Two management modules sit side by side at the rear of a server chassis. Please design the bay that holds them. Each is 119.8 wide, 35.6 high and 163 long.

Datum: chassis underside, middle, outer face of the rear panel (1.2 thick); y runs inward.

- The panel's opening is x = ±121, z = 15.5 to 51.5. Rivet to it at x = ±127.6, z = 50, and at x = ±104 and ±6.3, z = 8.6.
- A shelf lies above, underside at z = 56.8, riveted at x = ±115, y = 26 and 150.
- A 1.2 mm divider at x = 0 has feet 12 long at y = 40 and 130.
- Mains inlets fill the space beyond x = ±128 up to z = 42.
- The right-hand module's lever has a nose, z = 16.6 to 19.6, that pulls outward with up to 135 N against an edge at y = 6.5 in your right wall.
- Modules stop at y = 163, on bought 4.2 mm clinched posts at x = 100.8 and -20.8.

4,000 a year.

A tray of 1.2 mm galvanised steel, punched and folded, gives floor and walls in one piece. The inside is 242 wide. Less the divider, each module has 120.4 mm, or 0.6 mm of play.

From y = 18 the walls rise to the shelf and turn inward in flanges for its rivets. Nearer the panel they are lower. There, tabs turn outward at z = 45.5 to 54.2, above the inlets, and meet the upper panel rivets. Three tabs folded down from the floor take the lower ones.

The lever's nose needs a firm edge, so the right wall has a slot from y = 6.5 to 13. The nose is 3 thick on a 1.2 mm sheet: 135 / 3.6 = 38 MPa, which steel carries easily.

The floor runs 8 mm past the modules' ends to hold the stop posts. Two slots, 1.4 x 12.2, take the divider's feet, so it needs no fasteners here.

The model, in CadQuery:

```python
"""Module cage."""

import cadquery as cq

T = 1.2
T_UNIT = 1.0
FLANGE = 13
SIDES = (-1, 1)
RIVET_HOLE = 3.1
RIVET_SINK = 4.5
TAB = 12
TAB_PLAY = 0.2
STANDOFF_D = 4.2
SHELF_C = 58
CAGE_X = 121
CAGE_Z = 15.5
CAGE_TABS = (40, 130)
MODULE_L = 163
PIVOT = (48.5, 9)
LEVER_Z = T_UNIT + 0.05
LEVER_T = 3
NOSE_FACE = -2.5

MODULES = [s * (CAGE_X + T / 2) / 2 for s in SIDES]
MODULE_STOPS = [(x + 40, MODULE_L + STANDOFF_D / 2) for x in MODULES]
CAGE_TO_SHELF = [(y, s * (CAGE_X - 6)) for s in SIDES for y in (26, 150)]
PANEL_RIVETS = [(z, s * x) for s in SIDES for x, z in ((127.6, 50), (104, 8.6), (6.3, 8.6))]


def block(x0, x1, y0, y1, z0, z1):
    return cq.Workplane(origin=(x0, y0, z0)).box(x1 - x0, y1 - y0, z1 - z0, centered=False)


def bent(outer, inner, bends):
    """Sheet between two blocks, with an inside radius of one thickness."""
    return outer.edges(bends).fillet(2 * T).cut(inner.edges(bends).fillet(T))


def nose_slot(x):
    """The seat of a management lever's nose."""
    return block(x - 2, x + 2, PIVOT[1] + NOSE_FACE, PIVOT[1] + 4, CAGE_Z - 3, CAGE_Z + LEVER_Z + LEVER_T + 0.8)


x, low, top = CAGE_X + T, CAGE_Z - T, SHELF_C - T       # outer faces

front = bent(
    block(-x, x, T + 0.2, 18, low, 43),
    block(-CAGE_X, CAGE_X, T + 0.2, 18, CAGE_Z, 43),
    "|Y and <Z",
)
tray = bent(
    block(-x, x, 18, MODULE_L, low, top),
    block(-CAGE_X, CAGE_X, 18, MODULE_L, CAGE_Z, top - T),
    "|Y",
)
opening = CAGE_X + T / 2 - FLANGE
tray = tray.cut(block(-opening, opening, 18, MODULE_L, top - 2 * T, SHELF_C))
cage = front.union(tray)

ear_end = CAGE_X + T / 2 + 10
ear = bent(
    block(CAGE_X, ear_end, T, 16, 45.5, 54.2),
    block(x, ear_end, 2 * T, 16, 45.5, 54.2),
    "<X and <Y",
).union(block(CAGE_X, x, 5, 16, 40, 46))
cage = cage.union(ear).union(ear.mirror("YZ"))

for u, w in ((-104, 5), (0, 11.3), (104, 5)):
    foot = bent(
        block(u - w, u + w, T, 8, 4, CAGE_Z),
        block(u - w, u + w, 2 * T, 8, 4, low),
        "<Y and >Z",
    )
    cage = cage.cut(block(u - w - 2, u + w + 2, 0, 5, 0, 20)).union(foot)

cage = cage.union(block(6 - CAGE_X, CAGE_X - 6, MODULE_L, MODULE_L + 8, low, CAGE_Z))
cage = cage.cut(nose_slot(CAGE_X + T / 2))

cage = (
    cage.copyWorkplane(cq.Workplane("XY", origin=(0, 0, CAGE_Z)))
    .pushPoints(MODULE_STOPS)
    .hole(STANDOFF_D)
    .pushPoints([(0, y) for y in CAGE_TABS])
    .rect(T + TAB_PLAY, TAB + TAB_PLAY)
    .cutBlind(-3 * T)
)

# Holes that are countersunk on the outer faces of a seam.
cage = (
    cage.copyWorkplane(cq.Workplane("ZX", origin=(0, 2 * T, 0)))
    .pushPoints(PANEL_RIVETS)
    .cskHole(RIVET_HOLE, RIVET_SINK, 90)
)
cage = (
    cage.copyWorkplane(cq.Workplane("YX", origin=(0, 0, top - T)))
    .pushPoints(CAGE_TO_SHELF)
    .cskHole(RIVET_HOLE, RIVET_SINK, 90)
)

result = cage
```
